This seal keeps dust and water jets out of an outdoor plastic electrical box. It lives in a groove in the lid, 4.9 mm deep, 4.1 wide at the mouth and 3.9 at the floor. The groove's centre line is a 157 × 207 mm rectangle with 5.5 mm corner radii. When the lid shuts, a tongue 1.8 mm wide follows the same line and enters 2.3 mm past the mouth, or 0.3 less near the latches. Two small hand latches supply all the closing force. The seal must stay put while the lid hangs open, and must work from −25 °C outdoors to 80 °C inside. We need 20,000 a year, fitted by hand.

The groove decides the material. A cord of 4.5 × 4 mm plus the tongue's 1.8 × 2.3 mm fills 22 mm², while the groove has about 19.6. Solid rubber would bulge out and hold the lid up; closed-cell EPDM foam shrinks into the room there is.

The 4 mm height leaves the cord's face 0.9 mm below the groove's mouth. The tongue therefore squeezes it by 1.4 mm, or 35 %, and by about 28 % near the latches. At 4.5 mm wide the cord is gripped by the groove's walls and needs no glue.

It is cut from cord, laid round a former and spliced into one loop. A ring cut from sheet would waste the whole middle. The splice belongs at the bottom of the lid.

The model, in CadQuery:

```python
"""Gasket."""

import cadquery as cq

SEAL = (157, 207, 5.5)  # centre line of tongue, groove and gasket
GASKET_W, GASKET_H = 4.5, 4  # foam cord, drawn free; the tongue squeezes it 28 % by the latches and 35 % elsewhere
GROOVE = 4.9


def seal_prism(out, start, end):
    """A prism from start to end whose outline runs so far outside the middle of the seal."""
    return (
        cq.Workplane("XY", origin=(0, 0, start))
        .rect(SEAL[0] + 2 * out, SEAL[1] + 2 * out)
        .extrude(end - start)
        .edges("|Z")
        .fillet(SEAL[2] + out)
    )


result = seal_prism(GASKET_W / 2, GROOVE - GASKET_H, GROOVE).cut(
    seal_prism(-GASKET_W / 2, 0, GROOVE)
)
```
